- Carries a rear bumper switch under a robot's deck, and takes the knock when the robot backs into a wall.
- Two a year, used indoors.
- Datum: midpoint of two 2.4 mm deck holes, 9.5 mm apart across the robot, on the deck's underside; y rearward.
- Deck: 3 mm thick, rear edge at y 7, underside 45 mm above the floor. Its rear corner, 11.5 mm outboard of the datum, is rounded to a 4 mm radius, so 19 mm of straight edge lies before the post.
- Screws: 2.2 mm tapping, 9.5 mm long through the deck and 13 mm long through the switch.
- Switch: body 20 x 10 x 6.5 mm with two holes 9.5 mm apart, set below the deck holes. Its roller reaches y 15.9 and travels 5 mm.
- Rubber buffer, 22 wide, 8 high and 3 mm thick, level with the deck's edge. It must meet the wall before the roller's travel is used up.
- A sensor block ends at y -7.5, and a 1.3 mm lead passes behind it.
- Worst knock: 1.05 kg at 0.6 m/s, or 0.19 J, on one post.

A knock must not go through the switch or its small screws. So the post has a lip 2.4 mm thick that rises 6 mm behind the deck's edge, with 0.1 mm of play. The buffer sits on its back face and meets the wall after 3.4 mm of roller travel. If the rubber stops 0.19 J within 1 mm, the mean force is 190 N. Over about 57 mm² of deck edge that is 3.3 MPa.

Printed PETG suits this little block, which stands on its flat lower face. It is 16 mm high: tapping screws enter 6.5 mm from the deck and 6.5 mm from the switch, and 3 mm stays between their points. Both use the same 1.8 mm pilot holes.

The front face stops at y -5, leaving 2.5 mm for the lead. A small chamfer leads the lip past the deck.

CAD program (FreeCAD, mm):

```python
"""Switch post. Its lip stands behind the plate and carries the buffer, so that a knock goes into the plate's edge and not through the switch.
The origin lies in the post's lower face, 16 mm below the datum on the deck's underside; z points up."""

import FreeCAD as App
import Part
from FreeCAD import Vector

TAPPING_PILOT = 1.8
LEAD_IN = 0.5
PLATE_L = 220
PLATE_FRONT = 2
SWITCH_AT = (62, 215)
SWITCH_PITCH = 9.5
POST_W, POST_H, POST_FRONT, POST_LIP, POST_RISE = 23, 16, 5, 2.4, 6
POST_BACK = PLATE_FRONT + PLATE_L + 0.1 + POST_LIP - SWITCH_AT[1]

post = Part.makeBox(POST_W, POST_FRONT + POST_BACK, POST_H, Vector(-POST_W / 2, -POST_FRONT, 0))
front_corners = [e for e in post.Edges
                 if abs(e.CenterOfMass.y + POST_FRONT) < 1e-3 and abs(e.CenterOfMass.z - POST_H / 2) < 1e-3]
post = post.makeFillet(2, front_corners)
for x in (-SWITCH_PITCH / 2, SWITCH_PITCH / 2):
    post = post.cut(Part.makeCylinder(TAPPING_PILOT / 2, POST_H, Vector(x, 0, 0)))

lip = Part.makeBox(POST_W, POST_LIP, POST_RISE, Vector(-POST_W / 2, POST_BACK - POST_LIP, POST_H))
post = post.fuse(lip).removeSplitter()
lip_edge = Vector(0, POST_BACK - POST_LIP, POST_H + POST_RISE)
post = post.makeChamfer(LEAD_IN, [e for e in post.Edges if (e.CenterOfMass - lip_edge).Length < 1e-3])

result = post
Part.show(result)
```
